- Joins cylinders and actuators to their lugs on a panel handling cart; nine per cart, 270 a year.
- Eight places: an eye 20 mm wide between two 10 mm lugs that stand 22 mm apart, all with 16 mm holes. The worst carries 16 kN.
- Ninth place: the pin stands out from a 15 mm plate, its head in a recess 24 mm across and 1.5 mm deep, and carries an eye 26 mm wide that ends 40 mm from the head's seat. The plate slides up and down: a guide block passes over the head, 4.6 mm above its seat, and a second plate lies 27 mm behind the seat. Load 3.3 kN.
- The joints swing a few degrees under load.
- A fitter must be able to take the pin out on site with simple tools, and it must not work loose.
- Dust and damp.

One pin for all nine places keeps stock simple, so the 16 kN joint sizes it. Shear is only 16,000 / (2 x 200) = 40 MPa. Bending counts for more: 8 kN on 11 mm over 398 mm³ is 221 MPa. Structural steel would bear that, but the joints swing under load and would wear it, so I turn the pin from 42CrMo4 and blacken it.

It is 15.95 mm across, 0.05 under the holes. The head is 22 mm wide, which fits the recess, and 3 mm thick. A groove of 12 mm diameter begins 42.5 mm from the head, for a standard snap clip. The lugs span 42 mm, which leaves 0.5 mm of end play in case welding has drawn them slightly.

Beyond the groove 4 mm of pin remains to back the clip, and its end is chamfered to find the second lug.

The ninth place needs two things more. With the clip alone the pin could slide 42.5 - 13.5 - 26 = 3 mm there, which lifts the top of its head to 6 mm above the seat and into the guide block at 4.6 mm; so a 16 x 22 x 2 shim washer goes between eye and clip, and holds it to 4 mm. To be taken out there, the pin must draw back 48 mm, and it has only 24 before its head meets the plate behind. I ask that plate's designer for a slot 26 mm wide, cut 30 mm deep into the edge of the plate's window, with its round end in line with the pin at mid-stroke; a plain hole would leave only 4 mm of plate beside the window. Until the slot is cut, the pin can't be taken out at this place.

The part in build123d (millimetres):

```python
"""Clevis pin."""

from build123d import *

PLAY = 0.05
FLOAT = 0.5
LUG_T = 10
CLEVIS_GAP = 22
PIN_D = 16
JAW_HALF = 95
NECK_T = 12
THRUST_T, NECK_PLAY = 1, 0.2  # these, NECK_T and JAW_HALF belong to two other pins of the cart
CLEVIS_GRIP, NECK_GRIP, LINK_GRIP = CLEVIS_GAP + 2 * LUG_T, NECK_PLAY + NECK_T + THRUST_T + LUG_T, 2 * JAW_HALF + 2  # only the first is this pin's


def half_section(profile):
    """The face to revolve about z, from (diameter, z) corners; a third number is the radius of the arc that arrives there."""
    with BuildSketch(Plane.XZ) as section:
        with BuildLine():
            for p, q in zip(profile, profile[1:] + profile[:1]):
                if len(q) > 2:
                    RadiusArc((p[0] / 2, p[1]), (q[0] / 2, q[1]), q[2])
                else:
                    Line((p[0] / 2, p[1]), (q[0] / 2, q[1]))
        make_face()
    return section.sketch


CLIP_D = 12
CLIP_GROOVE = 1.35


def clip_pin_profile(grip):
    d, groove = PIN_D - PLAY, grip + FLOAT
    return [(0, -3), (21, -3), (22, -2.5), (22, 0), (d, 0), (d, groove), (CLIP_D, groove), (CLIP_D, groove + CLIP_GROOVE), (d, groove + CLIP_GROOVE), (d, grip + 5), (d - 2, grip + 6), (0, grip + 6)]


CLEVIS_PIN, NECK_PIN, LINK_PIN = [clip_pin_profile(grip) for grip in (CLEVIS_GRIP, NECK_GRIP, LINK_GRIP)]
profile = CLEVIS_PIN  # on the 26 mm eye a 2 mm shim washer goes under the clip, to keep the head off the guide block

with BuildPart() as piece:
    revolve(half_section(profile), Axis.Z)

result = piece.part
```
